- Lower half of an outer node in a vacuum frame; a suction cup hangs from it.
- Datum: where the node's two axes cross, z = 0, z down towards the cup.
- Four openings along ±x and ±y take tubes or plugs of 15 mm, which end 8 mm from the centre. They have pockets or grooves 2.4 wide and 1.0 deep, 13.2 mm out, for a key up to 7 mm wide. Tube bore 11 mm.
- A silicone insert seals them, squeezed by up to 0.3 mm: a barrel 26.6 mm across at z = 0 and 19.3 at z = 11.3, cut flat 10.8 mm from the centre at each opening, with a 12.6 mm central hole.
- The cup's fitting has a G1/8 male thread, 8 mm long with a 1.5 mm relief at the hexagon and a 0.7 mm chamfer at the tip, above a 14.3 mm hexagon that stops at z = 14. O-ring 9.5 × 1.5.
- The matching upper half takes four 2.5 × 13 mm tapping screws, 7.8 mm deep, on a 15.5 mm radius at 45°.
- Up to 79 N pull at the cup. Disinfectant. 6,000 a year.

6,000 a year with this many seats in one piece means a moulding, and PPSU stands both the pull and the disinfectant.

The underside is flat at z = 14 for the fitting's hexagon. A recess 12.4 mm across and 1.15 mm deep holds the O-ring and squeezes it by 23%. The G1/8 hole is moulded as a plain hole and tapped afterwards, which avoids an unscrewing core. It tapers from 8.8 mm at the recess to 8.6 mm at z = 6, which also lets the mould's pin draw. At 9.73 mm, the thread's major diameter, it would leave the tap nothing to cut.

The boss round the thread reaches in to z = 6. That gives 6.85 mm of thread, of which 5.8 mm engages fully between the fitting's relief and chamfer, yet stays outside the tubes' 5.5 mm bore radius, so the air's way is open. The insert grips the boss from outside and seals there.

Half-round seats with wedge lugs 0.9 mm high hold the tube against pull and twist. The screw heads sink into wells with their seats at z = 6.5, so a 13 mm screw still has 6.3 mm in the other half. The halves stay 0.4 mm apart, so the screws clamp the tube and plugs and not the rims.

The part in CadQuery (millimetres):

```python
"""Node bottom."""

import math
import cadquery as cq

DRAFT = 1  # degrees, on moulded faces
DIAGONALS = (45, 135, 225, 315)
ARMS = (0, 90, 180, 270)
NODE_W, NODE_CORNER_R, NODE_EDGE_R, NODE_GAP, NODE_FACE, LAND_R = 30.8, 4, 1.2, 0.4, 16, 10.2
DOME_R, DOME_H, NODE_FLAT = 32, 15.5, 14
NODE_SCREW_R = 15.5
NODE_WELL_D = 5.6
NODE_SEAT = 6.5
NODE_CLEAR = 2.8
NODE_SCREWS = [(NODE_SCREW_R * math.cos(math.radians(a)), NODE_SCREW_R * math.sin(math.radians(a))) for a in DIAGONALS]
BARREL_R = 13
BARREL_END_R = 9.5
BARREL_H = 11
PORT_BOSS_D = 13.2
BARREL_FLAT = 10.5  # the insert is flat at each opening, and the shells' seats reach in to there
LUG_X = 13.2
LUG_L = 2.4
LUG_W = 7
LUG_H = 0.9
LUG_DRAFT = 10
PORT_SEAL_D = 12.4
PORT_SEAL_DEEP = 1.15
CUP_PORT_Z = 6
TUBE_D = 15


def turned(outside):
    """A solid of revolution about Z, from the (radius, z) points of its outside."""
    points = [*outside, (0, outside[-1][1]), (0, outside[0][1])]
    return cq.Workplane("XZ").polyline(points).close().revolve(360, (0, 0, 0), (0, 1, 0))


def drafted(d, height):
    """The diameter that a drafted pin or boss still has after that height."""
    return d - 2 * height * math.tan(math.radians(DRAFT))


def crossed(r, length):
    """Two cylinders that cross at the origin, along x and y."""
    along_y = cq.Workplane("XZ").circle(r).extrude(length / 2, both=True)
    along_x = cq.Workplane("YZ").circle(r).extrude(length / 2, both=True)
    return along_y.union(along_x)


def node_body():
    """Half a node, solid: a domed square with a round land on each face."""
    base = (0, 0, NODE_GAP / 2)
    lands = crossed(LAND_R, 3 * NODE_FACE).intersect(
        cq.Workplane("XY", origin=base).rect(2 * NODE_FACE, 2 * NODE_FACE).extrude(DOME_H, taper=DRAFT)
    )
    dome = (
        cq.Workplane("XY")
        .sphere(DOME_R)
        .rotate((0, 0, 0), (0, 1, 0), 90)
        .translate((0, 0, DOME_H - DOME_R))
    )
    outline = cq.Sketch().rect(NODE_W, NODE_W).vertices().fillet(NODE_CORNER_R)
    return (
        cq.Workplane("XY", origin=base)
        .placeSketch(outline)
        .extrude(DOME_H + 1, taper=DRAFT)
        .intersect(dome)
        .faces("%SPHERE")
        .edges()
        .fillet(NODE_EDGE_R)
        .union(lands)
    )


def barrel():
    """The upper half of the insert's room, with a flat at each opening."""
    flats = cq.Workplane("XY").rect(2 * BARREL_FLAT, 2 * BARREL_FLAT).extrude(BARREL_H + 1, taper=DRAFT)
    return (
        cq.Workplane("XZ")
        .moveTo(BARREL_END_R, -BARREL_H)
        .threePointArc((BARREL_R, 0), (BARREL_END_R, BARREL_H))
        .lineTo(0, BARREL_H)
        .lineTo(0, -BARREL_H)
        .close()
        .revolve(360, (0, 0, 0), (0, 1, 0))
        .rotate((0, 0, 0), (0, 0, 1), 45)
        .intersect(flats)
    )


def lug(high):
    """A wedge across the crown of a tube that lies along x; it reaches so far under the tube's surface."""
    over = 0.5
    grow = 2 * over * math.tan(math.radians(LUG_DRAFT))
    return (
        cq.Workplane("XY", origin=(0, 0, TUBE_D / 2 + over))
        .rect(LUG_L + grow, LUG_W + grow)
        .extrude(-4 * high, taper=LUG_DRAFT)
        .cut(cq.Workplane("YZ").circle(TUBE_D / 2 - high).extrude(LUG_L, both=True))
    )


def node_room():
    """The room for the sealing insert, and the seats of the four tubes with their lugs."""
    room = barrel().union(crossed(TUBE_D / 2, 2 * NODE_FACE + 4))
    wedge = lug(LUG_H).translate((LUG_X, 0, 0))
    for turn in ARMS:
        room = room.cut(wedge.rotate((0, 0, 0), (0, 0, 1), turn))
    return room


def node_underside():
    above = cq.Workplane("XY", origin=(0, 0, NODE_FLAT)).box(
        3 * NODE_FACE, 3 * NODE_FACE, DOME_H, centered=(True, True, False)
    )
    underside = node_body().cut(above).cut(node_room())
    well = turned([
        (NODE_CLEAR / 2 - 0.06, NODE_GAP / 2),
        (NODE_CLEAR / 2 + 0.06, NODE_SEAT),
        (NODE_WELL_D / 2 - 0.15, NODE_SEAT),
        (NODE_WELL_D / 2 + 0.05, DOME_H),
    ])
    for x, y in NODE_SCREWS:
        underside = underside.cut(well.translate((x, y, 0)))
    return underside


def port_boss(z):
    """Reaches into the insert, which seals round it."""
    r = drafted(PORT_BOSS_D, BARREL_H - z) / 2
    return turned([(r - 0.4, z), (r, z + 0.6), (PORT_BOSS_D / 2, BARREL_H + 0.5)])


port = (8.6, 8.8)  # inner and outer end of the moulded hole, which is tapped G1/8 afterwards

result = (
    node_underside()
    .union(port_boss(CUP_PORT_Z))
    .cut(turned([(port[0] / 2, CUP_PORT_Z), (port[1] / 2, NODE_FLAT)]))  # cup port, as moulded
    .cut(  # the seat of its O-ring
        cq.Workplane("XY", origin=(0, 0, NODE_FLAT)).circle(PORT_SEAL_D / 2).extrude(-PORT_SEAL_DEEP)
    )
)
```
